In each track unit of a robot, a drive shaft comes out of the hull through a swinging pivot. This part holds the shaft's two bearings and keeps water out of the hull.

- Positions run outward from the outer face of the unit's 8 mm inner plate, which has a 56.3 mm hole.
- Behind the plate, the hollow pivot shaft offers a 56 mm bore from −8 to −23. There it ends on a floor, with a 34 mm bore beyond.
- A gear case floor with a 56 mm bore lies from 86 to 89. The part keeps plate and case apart.
- Ball bearings 25 × 47 × 12 sit from −11 to 1 and from 54 to 66.
- A 25 × 47 × 7 shaft seal sits from −22 to −15.
- A gear hub, 42 mm across, turns inside from 66 outward.
- The gear pushes sideways with up to 2.2 kN at 95.
- The robot wades. We need 24 a year.

Everything here shares one axis, so the tube is turned from both ends, from 6061-T6 bar. It is 111.6 mm long.

The body is 62 mm across between the plate and the gear case. Its two shoulders keep them 86 mm apart. Both ends step down to 55.96 mm and slide into the 56 mm bores.

The inner end stops at −22.6, 0.4 mm short of the floor of the pivot shaft's bore. If it reached −23, it would meet that floor just as the shoulder meets the plate, and a slightly long end would hold the shoulder off the plate.

Inside, a 42 mm middle section leaves a 2.5 mm shoulder for each 47 mm bearing. The bearings' middles are 65 mm apart. The gear force acts 35 mm beyond the outer one, which therefore carries 2.2 × 100 / 65 = 3.4 kN. The outer 47 mm bore runs on to the end and clears the gear hub by 2.5 mm.

The inner end holds the shaft seal. An O-ring groove outside, with its floor at 53 mm, closes the joint with the pivot shaft and leaves 3 mm of wall. At the outer end, sealing compound closes the joint with the gear case at assembly.

The model, in CadQuery:

```python
"""Pivot tube, along z, which points outward. The inner plate's outer face, the brief's zero, lies at z = 230."""

import cadquery as cq

LEAD_IN = 0.5  # chamfer on bores, spigots and shaft ends
SEAT_RELIEF = 0.4  # a spigot ends so far off its socket's floor, and seats on its shoulder alone
SLIP = 0.04  # comes off a spigot or shaft that is pushed home by hand
CORD_GROOVES = {2: (2.6, 1.5), 3: (3.9, 2.3), 4: (5.2, 3.1)}  # wide and deep, by the sealing cord that they squeeze by 23 to 25%


def ring_groove(diameter, cord, z):
    """For an O-ring round a spigot of this diameter, centred at z."""
    width, depth = CORD_GROOVES[cord]
    return (
        cq.Workplane("XY", origin=(0, 0, z - width / 2))
        .circle((diameter + 1) / 2)
        .circle(diameter / 2 - depth)
        .extrude(width)
    )


BEARINGS = {"6005": (25, 47, 12)}  # bore, outside, width
INNER_PLATE = (222, 230)
CASE_IN = 316
CASE_FLOOR = 319
TUBE_D, TUBE_PILOT = 62, 56
TUBE_SEATS = (INNER_PLATE[0] - 3, 284)  # inner faces of the sprocket shaft's bearings
TUBE_END = TUBE_SEATS[0] - 12  # floor of the pivot shaft's bore

low, collar = TUBE_END + SEAT_RELIEF, TUBE_SEATS[0] + BEARINGS["6005"][2]

spigots = (
    cq.Workplane("XY", origin=(0, 0, low))
    .circle((TUBE_PILOT - SLIP) / 2)
    .extrude(CASE_FLOOR - low)
    .faces("<Z or >Z")
    .edges()
    .chamfer(LEAD_IN)
)
pivot = (
    cq.Workplane("XY", origin=(0, 0, INNER_PLATE[1]))
    .circle(TUBE_D / 2)
    .extrude(CASE_IN - INNER_PLATE[1])
    .faces("<Z or >Z")
    .edges()
    .chamfer(LEAD_IN)
    .union(spigots)
)

# bearing seats at both ends, with the collar between them
pivot = pivot.faces(">Z").workplane().cboreHole(42, 47, CASE_FLOOR - TUBE_SEATS[1])
pivot = pivot.faces("<Z").workplane().hole(47, collar - low)
pivot = pivot.faces("<Z or >Z").edges(cq.selectors.RadiusNthSelector(0)).chamfer(LEAD_IN)
pivot = pivot.edges("%CIRCLE").edges(cq.selectors.RadiusNthSelector(0)).chamfer(LEAD_IN)

pivot = pivot.cut(ring_groove(TUBE_PILOT, 2, TUBE_END + 6))

result = pivot
```
